This part carries a servo motor's stator and front bearing and bolts the motor to its machine. Rearward from the mounting face: a 110 j6 pilot stands 4 mm ahead of the face, and four M10 bolts lie on a 165 circle in a 140 square; a 47 x 7 shaft seal ends at 8.5; a 62 x 16 bearing starts at 14 and is held both ways; a steel stator, 128.14 to 128.25 across as stamped and 124 long, starts at 42, and its winding stands 23 ahead of it, in a cuff 122.3 across and 18 long; a rear shield with a 129.96 spigot, 8 long, closes the end at 200 with four M6 screws, 56.6 to the side and 41.1 above or below. A 3 mm dowel, pressed 6 deep into this part, locates the shield; seen from the front it lies 38 to the right and 57.5 up. An 80 x 33 rating plate is glued to the right side, its middle 65 behind the face and 3 below the axis. The stator must not slip at 43 N m, from -20 °C to 132 °C, when it is 8 K hotter than this part. The bearing brings 1,290 N, and about 110 W leaves through still air. Yearly need: 5,000.

Grip on the stator decides most of this part. The seat is bored 128 -0.04/0, so the stator is 0.14 to 0.29 tight. At 132 °C aluminium outgrows steel by about 0.12, which leaves the loosest fit just tight. The tightest stretches the 4.5 mm wall by 0.29 / 128, up to about 150 MPa; at -20 °C the aluminium shrinks 0.05 more than the steel, which makes it about 175, so I choose A356 in temper T6 with a yield of 210.

That heat treatment and a 13 mm flange beside a thin wall call for a gravity die. The heavy ring behind the pilot is cored out so that it freezes soundly. Flange and ribbed body are one piece, which gives the heat an unbroken way to the machine, and the ribs add surface.

The stator stops on a shoulder at 42. The bearing sits between a shoulder and a circlip groove. The pilot is turned, and four tapped ribs take the shield's screws.

The part in FreeCAD (millimetres):

```python
"""Housing. z = 0 lies in the mounting face and z runs forward along the shaft, so all that lies behind the face has a negative z; y is up."""

import math
import FreeCAD as App
import Part
from FreeCAD import Vector

DRAFT = 0.6  # long walls
SHORT_DRAFT = 3  # ribs, pockets and pins
GRAVITY_STOCK = 1
LEAD_IN = 0.5
EDGE_BREAK = 0.3  # on the cut edges of housing and shield that a hand meets
TAPS = {3: (0.5, 2.5), 4: (0.7, 3.3), 5: (0.8, 4.2), 6: (1, 5), 8: (1.25, 6.8)}  # pitch, core drill
FLANGE, FLANGE_CORNER, FLANGE_T, FLANGE_EDGE, FACE_EDGE = 140, 12, 13, 0.5, 0.8
PILOT_D, PILOT_H = 110, 4
BOLT_CIRCLE, BOLT_HOLE = 165, 11
RECESS_D, RECESS_Z, HUB_D, HUB_Z = 99, -10, 55, -1  # the hub stands back from the shaft's shoulder, so that a coupling turns clear
WEB_COUNT, WEB_W, WEB_H = 8, 3, 4
PIT_D, PIT_DEPTH, PIT_R, PIT_ANGLES = 3, 2, 32, (-62, 62)  # two small blind holes in the recess
BODY_Z, TUBE_D, FLATS = -200, 137, 138
SIDE_FLAT, TOP_FLAT = 49, 46
CORNER_RIB, CORNER_RIB_FOOT = (41, 61.8), (45.5, 49)
BODY_SCREW_R, BODY_SCREW_ANGLE, SCREW_RIB_R = 70, 36, 6
BODY_THREAD = 15
BODY_DRILL = 19
BODY_BLEND, SIDE_CROWN = 1.5, 0.3
MARK_D, MARK_DEPTH, MARK_Z = 8, 0.3, (-172, -24)  # round die marks on a corner rib
PLATE_FRAME, PLATE_AT, FRAME_W, FRAME_H = (88, 41), (-65, -3), 1.5, 0.7  # rim round the rating plate: z, y
DOWEL_D = 3
DOWEL_AT = (38, 57.5)
DOWEL_IN = 6
FRONT_WALL_Z, BOSS_D, BOSS_Z = -15, 72, -37
HOLLOW_D, HOLLOW_Z = 109, -8  # cores out the heavy ring behind the pilot
REGISTER_D, REGISTER_L, POCKET_D, POCKET_Z = 130, 9, 123, -28
SEAL_D = 47
SEAL_Z = -8.5
THROAT_D = 43
FRONT_BEARING, FRONT_BEARING_Z, FRONT_RELIEF_D = (30, 62, 16), -14, 54  # 6206
BORE_CLIP = (65, 2, 2.15)  # DIN 472 62 x 2: groove, ring, groove width
STATOR_D = 128
STACK_Z = -42
ORIGIN, X_AXIS, Y_AXIS, Z_AXIS = Vector(0, 0, 0), Vector(1, 0, 0), Vector(0, 1, 0), Vector(0, 0, 1)


def polar(r, angle):
    return r * math.cos(math.radians(angle)), r * math.sin(math.radians(angle))


def slope(angle):
    return math.tan(math.radians(angle))


def mirrored(x, y):
    return [(x, y), (-x, y), (-x, -y), (x, -y)]


def outline(corners, up=Y_AXIS):
    """A closed polygon; a corner with a third number is rounded by it."""
    points = [X_AXIS * c[0] + up * c[1] for c in corners]
    count = len(points)
    bends = []
    for i, corner in enumerate(corners):
        p = points[i]
        radius = corner[2] if len(corner) == 3 else 0
        if not radius:
            bends.append((p, None, p))
            continue
        before = (points[i - 1] - p).normalize()
        after = (points[(i + 1) % count] - p).normalize()
        half = before.getAngle(after) / 2
        length = radius / math.tan(half)
        middle = p + (before + after).normalize() * (radius / math.sin(half) - radius)
        bends.append((p + before * length, middle, p + after * length))
    edges = []
    for i, (start, middle, end) in enumerate(bends):
        if middle is not None:
            edges.append(Part.Arc(start, middle, end).toShape())
        edges.append(Part.LineSegment(end, bends[(i + 1) % count][0]).toShape())
    return Part.Wire(edges)


def rectangle(width, height, radius=0, z=0):
    return outline([(x, y, radius) for x, y in mirrored(width / 2, height / 2)]).translated(Vector(0, 0, z))


def tapered(width, height, radius, length, taper):
    """A rectangular block on z = 0 that narrows upward."""
    inset = length * slope(taper)
    top_radius = radius - inset if radius else 0
    return Part.makeLoft([rectangle(width, height, radius), rectangle(width - 2 * inset, height - 2 * inset, top_radius, length)], True, True)


def turned(corners):
    """Half a section through the axis, from (radius, z) corners, revolved."""
    return Part.Face(outline(corners, Z_AXIS)).revolve(ORIGIN, Z_AXIS, 360)


def drilling(d, depth, thread=0, thread_depth=0):
    """A blind hole that goes down from z = 0 and ends in the drill's point; a thread is drawn at its major diameter."""
    mouth = [(thread / 2, 0), (thread / 2, -thread_depth), (d / 2, -thread_depth)] if thread else [(d / 2, 0)]
    return turned([(0, 0), *mouth, (d / 2, -depth), (0, -depth - d / 2 * slope(20))])


def tapping(thread, thread_depth, depth):
    return drilling(TAPS[thread][1], depth, thread, thread_depth)


BOLTS = mirrored(*polar(BOLT_CIRCLE / 2, 45))
BOLT_SEAT_Z = -FLANGE_T - (FLANGE / 2 - BOLTS[0][0]) * slope(DRAFT)  # the flange's back, at a bolt
BODY_SCREWS = mirrored(*polar(BODY_SCREW_R, BODY_SCREW_ANGLE))


def inside(wall, p):
    """How deep a point lies inside a wall, and the way in. A wall is a line (from, to) with the body on its left, or a circle (centre, radius)."""
    a, b = wall
    if isinstance(b, Vector):
        normal = Vector(a.y - b.y, b.x - a.x, 0).normalize()
        return (p - a).dot(normal), normal
    return b - (p - a).Length, (a - p).normalize()


def along(wall, start, end):
    """The edge on a wall between two points."""
    a, b = wall
    if isinstance(b, Vector):
        return Part.LineSegment(start, end).toShape()
    middle = a + ((start + end) * 0.5 - a).normalize() * b
    return Part.Arc(start, middle, end).toShape()


def blend(one, two, near, radius):
    """Three points of the arc between two walls; the radius is negative in a root."""
    p = Vector(near)
    for _ in range(30):
        (d1, n1), (d2, n2) = inside(one, p), inside(two, p)
        e1, e2 = radius - d1, radius - d2
        det = n1.x * n2.y - n1.y * n2.x
        p = p + Vector((e1 * n2.y - e2 * n1.y) / det, (n1.x * e2 - n2.x * e1) / det, 0)
    (d1, n1), (d2, n2) = inside(one, p), inside(two, p)
    start, end = p - n1 * d1, p - n2 * d2
    middle = p + ((start + end) * 0.5 - p).normalize() * abs(radius)
    return start, middle, end


def body_outline():
    """The ribbed section of the body. Every flank leans away from the die's parting at x = 0."""
    flat, lean = FLATS / 2, slope(SHORT_DRAFT)
    tube = (ORIGIN, TUBE_D / 2)
    screw = Vector(*BODY_SCREWS[0], 0)
    shoulder = screw + Vector(*polar(SCREW_RIB_R, 90 - SHORT_DRAFT), 0)
    side = Vector(flat, SIDE_FLAT / 2, 0)
    top = Vector(TOP_FLAT / 2, flat - TOP_FLAT / 2 * slope(DRAFT), 0)
    rib, rib_foot = Vector(*CORNER_RIB, 0), Vector(*CORNER_RIB_FOOT, 0)
    first, last = Vector(flat, 0, 0), Vector(0, flat, 0)
    walls = [
        (first, side),
        (side, Vector(0, SIDE_FLAT / 2 + flat * lean, 0)),
        tube,
        (screw, SCREW_RIB_R),
        (shoulder, shoulder + Vector(-15, 15 * lean, 0)),
        tube,
        (rib_foot, rib),
        (rib, Vector(0, rib.y + rib.x * lean, 0)),
        tube,
        (Vector(TOP_FLAT / 2 + flat * lean, 0, 0), top),
        (top, last),
    ]
    root, tip = -(BODY_BLEND + 1), 1.2
    corners = [(side, tip), (side, root), (screw + Vector(SCREW_RIB_R, -SCREW_RIB_R, 0), root), (shoulder, 0), (shoulder, root),
               (rib, root), (rib, tip), (rib, root), (top, root), (top, tip)]
    edges, at = [], first
    for one, two, (near, radius) in zip(walls, walls[1:], corners):
        if radius:
            start, middle, end = blend(one, two, near, radius)
            edges.append(along(one, at, start))
            edges.append(Part.Arc(start, middle, end).toShape())
            at = end
        else:
            edges.append(along(one, at, near))
            at = near
    edges.append(along(walls[-1], at, last))
    edges = [e.mirror(ORIGIN, Y_AXIS) for e in reversed(edges)] + edges
    edges = edges + [e.mirror(ORIGIN, X_AXIS) for e in reversed(edges)]
    return Part.Face(Part.Wire(edges))


def cast_bore(z):
    """The housing's cored radius at z."""
    return POCKET_D / 2 + (POCKET_Z - z) * slope(DRAFT)


def housing_room():
    """What the core forms: stator room and bearing boss."""
    seat, z = FRONT_BEARING[1] / 2 - GRAVITY_STOCK, FRONT_BEARING_Z - GRAVITY_STOCK
    return [(0, BODY_Z - 1), (cast_bore(BODY_Z - 1), BODY_Z - 1), (cast_bore(HOLLOW_Z), HOLLOW_Z, 2.5), (HOLLOW_D / 2 + 0.5, HOLLOW_Z, 2.5),
            (HOLLOW_D / 2 - 0.5, FRONT_WALL_Z, 3), (BOSS_D / 2 + 1, FRONT_WALL_Z, 2.5), (BOSS_D / 2, BOSS_Z, 1), (seat + 0.2, BOSS_Z), (seat - 0.4, z), (FRONT_RELIEF_D / 2 - GRAVITY_STOCK, z), (FRONT_RELIEF_D / 2 - GRAVITY_STOCK - 0.1, z + 2),
            (THROAT_D / 2 - GRAVITY_STOCK, z + 2), (THROAT_D / 2 - GRAVITY_STOCK - 0.2, SEAL_Z + GRAVITY_STOCK), (0, SEAL_Z + GRAVITY_STOCK)]


def back_z(x):
    """The flange's back has draft too."""
    return -FLANGE_T + (x - FLANGE / 2) * slope(DRAFT)


def back_slab(thickness):
    """A wide slab that stands on the plane of the flange's back."""
    x, y = 2 * FLANGE, -2 * FLANGE
    points = [Vector(-x, y, back_z(-x)), Vector(x, y, back_z(x)), Vector(x, y, back_z(x) + thickness), Vector(-x, y, back_z(-x) + thickness)]
    return Part.Face(Part.makePolygon(points + points[:1])).extrude(Vector(0, 4 * FLANGE, 0))


def housing_casting():
    """Flange and body in one casting, with machining stock at the front and in the bores; the rear end is finished."""
    body = body_outline().translated(Vector(0, 0, BODY_Z)).extrude(Vector(0, 0, -BODY_Z - FLANGE_T / 2))
    body = body.fuse(back_slab(3)).removeSplitter()
    foot = [e for e in body.Edges if e.Length < FLANGE and all(abs(v.Z - back_z(v.X)) < 0.001 for v in e.Vertexes)]
    body = body.makeFillet(BODY_BLEND, foot)
    body = body.common(Part.Face(rectangle(FLATS + 0.6, FLATS + 0.6, FLANGE_CORNER)).extrude(Vector(0, 0, 2 * BODY_Z)))

    width = FLANGE + 7 * slope(DRAFT)
    flange = tapered(width, width, FLANGE_CORNER, FLANGE_T + 2 + GRAVITY_STOCK, DRAFT).translated(Vector(0, 0, -FLANGE_T - 2))
    flange = flange.common(back_slab(20))
    flange = flange.makeChamfer(FLANGE_EDGE, min(flange.Faces, key=lambda f: f.CenterOfMass.z).Edges)
    flange = flange.makeChamfer(GRAVITY_STOCK + FACE_EDGE, max(flange.Faces, key=lambda f: f.CenterOfMass.z).Edges)
    half = flange.fuse(body).removeSplitter()
    half = half.common(Part.makeBox(FLANGE, 2 * FLANGE, 300, Vector(0, -FLANGE, -250)))
    half = half.makeChamfer(EDGE_BREAK, [e for e in half.Edges if abs(e.CenterOfMass.z - BODY_Z) < 0.01 and e.CenterOfMass.x > 0.01])

    casting = half.fuse(half.mirror(ORIGIN, X_AXIS)).removeSplitter()
    casting = casting.fuse(turned([(0, 0), (PILOT_D / 2 + GRAVITY_STOCK + 0.2, 0), (PILOT_D / 2 + GRAVITY_STOCK, PILOT_H + GRAVITY_STOCK), (0, PILOT_H + GRAVITY_STOCK)])).removeSplitter()
    top, seal, hub = PILOT_H + 1, SEAL_D / 2 - GRAVITY_STOCK, HUB_Z + GRAVITY_STOCK
    casting = casting.cut(turned([(0, top), (RECESS_D / 2, top), (RECESS_D / 2 - 2, RECESS_Z, 1.5), (HUB_D / 2 + 0.6, RECESS_Z, 1.2), (HUB_D / 2, hub), (seal + 0.1, hub),
                                  (seal - 0.3, SEAL_Z + GRAVITY_STOCK), (0, SEAL_Z + GRAVITY_STOCK)]))
    web = tapered((RECESS_D - HUB_D) / 2 + 3, WEB_W + 0.8, 0, WEB_H + 0.5, 5)
    web = web.translated(Vector((RECESS_D + HUB_D) / 4, 0, RECESS_Z - 0.5))
    casting = casting.multiFuse([web.rotated(ORIGIN, Z_AXIS, i * 360 / WEB_COUNT) for i in range(WEB_COUNT)]).removeSplitter()
    casting = casting.cut(turned(housing_room()))
    for a in PIT_ANGLES:
        casting = casting.cut(Part.makeCone(PIT_D / 2 - 0.15, PIT_D / 2, PIT_DEPTH, Vector(*polar(PIT_R, a), RECESS_Z - PIT_DEPTH)))
    crown = [(-FLATS / 2 + 1, 0), (-FLATS / 2, SIDE_FLAT / 2 - 2), (-FLATS / 2 - SIDE_CROWN, 0), (-FLATS / 2, 2 - SIDE_FLAT / 2)]
    crown = Part.Face(outline(crown)).translated(Vector(0, 0, BODY_Z + EDGE_BREAK))
    crown_side = crown.extrude(Vector(0, 0, -FLANGE_T / 2 - BODY_Z - EDGE_BREAK))
    crown_end = crown.extrude(Vector(EDGE_BREAK, 0, -EDGE_BREAK))  # leans in with the broken edge
    casting = casting.multiFuse([crown_side, crown_end]).removeSplitter()
    (ax, ay), (bx, by) = CORNER_RIB, CORNER_RIB_FOOT
    normal = Vector(by - ay, bx - ax, 0).normalize()
    for z in MARK_Z:
        base = Vector(-(ax + bx) / 2, (ay + by) / 2, z) - normal * MARK_DEPTH
        casting = casting.cut(Part.makeCone(MARK_D / 2 - MARK_DEPTH, MARK_D / 2 + MARK_DEPTH, 2 * MARK_DEPTH, base, normal))
    frame = tapered(*PLATE_FRAME, 2.5, FRAME_H, 10)
    frame = frame.cut(tapered(PLATE_FRAME[0] - 2 * FRAME_W, PLATE_FRAME[1] - 2 * FRAME_W, 1, FRAME_H, -10))
    frame = frame.rotated(ORIGIN, Y_AXIS, 90).translated(Vector(FLATS / 2, PLATE_AT[1], PLATE_AT[0]))
    return casting.fuse(frame).removeSplitter()


def housing_front_bore():
    """Seal seat and throat, from the flange face inward."""
    return [(SEAL_D / 2 + 0.4, HUB_Z), (SEAL_D / 2, HUB_Z - 1), (SEAL_D / 2, SEAL_Z), (THROAT_D / 2, SEAL_Z), (THROAT_D / 2, FRONT_BEARING_Z + 2)]


def housing_stator_bore():
    """Register, stator seat, shoulder and a lead-in for the cuff, from the rear end inward."""
    register, seat, step = REGISTER_D / 2, STATOR_D / 2, BODY_Z + REGISTER_L
    return [(register + 0.6, BODY_Z), (register, BODY_Z + 1.6), (register, step), (seat, step + 2), (seat, STACK_Z), (POCKET_D / 2 + 0.8, STACK_Z), (POCKET_D / 2 - 0.5, STACK_Z + 2.5)]


def housing_bearing_bore():
    seat = FRONT_BEARING[1] / 2
    return [(seat + LEAD_IN, BOSS_Z), (seat, BOSS_Z + LEAD_IN), (seat, FRONT_BEARING_Z), (FRONT_RELIEF_D / 2, FRONT_BEARING_Z),
            (FRONT_RELIEF_D / 2, FRONT_BEARING_Z + 2), (THROAT_D / 2 - 1, FRONT_BEARING_Z + 2)]


def bored(profile):
    """The room that a boring tool clears inside a profile."""
    return turned([(0, profile[0][1]), *profile, (0, profile[-1][1])])


def bolt_hole():
    """Countersunk on both sides of the flange."""
    r = BOLT_HOLE / 2
    return bored([(r + LEAD_IN, 0), (r, -LEAD_IN), (r, BOLT_SEAT_Z + LEAD_IN), (r + 2 * LEAD_IN, BOLT_SEAT_Z - LEAD_IN)])


pilot, hub, groove_z = PILOT_D / 2, HUB_D / 2, FRONT_BEARING_Z - FRONT_BEARING[2]
housing = housing_casting()
housing = housing.cut(turned([(FLANGE, 0), (pilot, 0, 0.4), (pilot, PILOT_H - LEAD_IN), (pilot - LEAD_IN, PILOT_H), (hub + 3, PILOT_H), (hub + EDGE_BREAK, HUB_Z - 2 * EDGE_BREAK),
                              (hub - EDGE_BREAK, HUB_Z), (0, HUB_Z), (0, 10), (FLANGE, 10)]))
for profile in (housing_front_bore(), housing_stator_bore(), housing_bearing_bore()):
    housing = housing.cut(bored(profile))
housing = housing.cut(Part.makeCylinder(BORE_CLIP[0] / 2, BORE_CLIP[2], Vector(0, 0, groove_z - BORE_CLIP[2])))
for x, y in BOLTS:
    housing = housing.cut(bolt_hole().translated(Vector(x, y, 0)))
for x, y in BODY_SCREWS:
    housing = housing.cut(tapping(6, BODY_THREAD, BODY_DRILL).rotated(ORIGIN, X_AXIS, 180).translated(Vector(x, y, BODY_Z)))
housing = housing.cut(drilling(DOWEL_D, DOWEL_IN + 1).rotated(ORIGIN, X_AXIS, 180).translated(Vector(*DOWEL_AT, BODY_Z)))
recess_lean = 2 / (PILOT_H + 1 - RECESS_Z)
rim = RECESS_D / 2 - recess_lean  # the recess's radius at the pilot's end
housing = housing.cut(Part.makeCone(rim - EDGE_BREAK * recess_lean, rim + EDGE_BREAK, EDGE_BREAK, Vector(0, 0, PILOT_H - EDGE_BREAK)))

result = housing.removeSplitter()
Part.show(result)
```
